Bonded into a 15.6 mm long stack, this sheet forms the magnetic circuit and outer wall of a two-phase, 200-step motor 14 mm square, around a rotor of 50 teeth that is 7.62 mm across and needs a radial gap of 0.04 mm. Four M1.6 tie screws pass through on an 11 mm square, and 0.6 mm former pegs enter at (2.3, 6.35) and (−2.3, −6.35) mm from the axis; a 0.5 mm needle must wind coils of 54 turns, 0.147 mm over the enamel, after the slots have been coated with 0.05 mm of epoxy. The motor runs at up to 600 rpm in dry indoor equipment, and 234,000 sheets are needed a year.

At 234,000 a year a progressive die pays. The sheets are 0.2 mm electrical steel, 78 to a stack, and a groove 1 mm wide and 0.25 mm deep in one side lines them up for bonding. The 7.7 mm bore is honed to H6 in the finished stack, since loose sheets can't hold a 0.04 mm gap.

Eight poles carry five teeth each, 7.2° apart to match the rotor. Six would cut the slot mouth from 0.92 to 0.44 mm and shut out the needle. The 0.7 mm throat leaves 0.6 mm after coating.

Gaps between teeth are 0.32 mm wide at the bore and 0.24 mm at the floor, so the tips take a third of the pitch and the roots are wider. Poles are 1 mm wide, with a 1.2 mm yoke behind those that face a plain side; it is thinner at the groove and the peg holes. Holes are 1.7 mm for the tie screws and 0.7 mm for the pegs.

CAD program (build123d, mm):

```python
"""Stator lamination."""

from math import cos, radians, sin
from build123d import *

FRAME = 14
BOLT_PITCH = 11  # the tie screws stand in line with the motor's NEMA 6 mounting holes
BOLTS = [(x * BOLT_PITCH / 2, y * BOLT_PITCH / 2) for x, y in ((1, 1), (-1, 1), (-1, -1), (1, -1))]
BOLT_HOLE = 1.7
SHEET = 0.2
STACK_CORNER = 1.2
GROOVE_W, GROOVE_FLOOR, GROOVE_DEPTH = 1, 0.6, 0.25
POLES, POLE_TEETH, POLE_W = 8, 5, 1
HALF_POLE = 180 / POLES
BORE = 7.7
TOOTH_GAP, GAP_FLOOR, TOOTH_DEPTH = 0.32, 0.24, 0.24  # on stator and rotor: the tips are a third of the pitch, and the roots wider
SHOE_BACK, POLE_ROOT, SLOT_BACK = 4.45, 5.8, 6.1
SLOT_MOUTH, SLOT_THROAT = 0.92, 0.7
PEG_HOLE, PEGS = 0.7, [(2.3, 6.35), (-2.3, -6.35)]
ROTOR_TEETH = 50
TOOTH_ANGLE = 360 / ROTOR_TEETH


def polar(r, angle):
    return r * cos(radians(angle)), r * sin(radians(angle))


def beside_lane(along, lane):
    """How far from a pole's centre line one comes, at a distance along it, before a lane in the middle of the slot begins."""
    c, s = polar(1, HALF_POLE)
    return (along * s - lane / 2) / c


def slot_corners():
    """One side of a winding slot that lies on +x: mouth, shoe tip, foot and root of the pole, back."""
    c, s = polar(1, HALF_POLE)
    beside_pole = lambda along, aside: (along * c + aside * s, along * s - aside * c)
    return [(BORE / 2 - TOOTH_DEPTH, SLOT_MOUTH / 2), (BORE / 2, SLOT_MOUTH / 2), beside_pole(SHOE_BACK, beside_lane(SHOE_BACK, SLOT_THROAT)),
            beside_pole(SHOE_BACK, POLE_W / 2), beside_pole(POLE_ROOT, POLE_W / 2), beside_pole(POLE_ROOT, (SLOT_BACK - POLE_ROOT * c) / s)]


def both_sides(points):
    return [(x, -y) for x, y in points] + points[::-1]


def stack_outline():
    with BuildSketch() as outline:
        RectangleRounded(FRAME, FRAME, STACK_CORNER)
        top, floor = FRAME / 2, FRAME / 2 - GROOVE_DEPTH  # the groove lines the sheets up in the stack
        Polygon((-GROOVE_FLOOR / 2, floor), (GROOVE_FLOOR / 2, floor), (GROOVE_W / 2, top), (-GROOVE_W / 2, top), align=None, mode=Mode.SUBTRACT)
    return outline.sketch


def toothed_bore(d):
    flank = [(-TOOTH_DEPTH, TOOTH_GAP - GAP_FLOOR / 2), (TOOTH_DEPTH, GAP_FLOOR / 2)]
    with BuildSketch() as bore:
        Circle(d / 2)
        for gap in range(1, POLE_TEETH):
            with PolarLocations(BORE / 2, POLES, (gap - POLE_TEETH / 2) * TOOTH_ANGLE):
                Polygon(*both_sides(flank), align=None)
    return bore.sketch


with BuildPart() as sheet:
    with BuildSketch():
        add(stack_outline())
        add(toothed_bore(BORE), mode=Mode.SUBTRACT)
        with PolarLocations(0, POLES, HALF_POLE):
            Polygon(*both_sides(slot_corners()), align=None, mode=Mode.SUBTRACT)
        with Locations(*BOLTS):
            Circle(BOLT_HOLE / 2, mode=Mode.SUBTRACT)
        with Locations(*PEGS):
            Circle(PEG_HOLE / 2, mode=Mode.SUBTRACT)
    extrude(amount=SHEET)

result = sheet.part
```
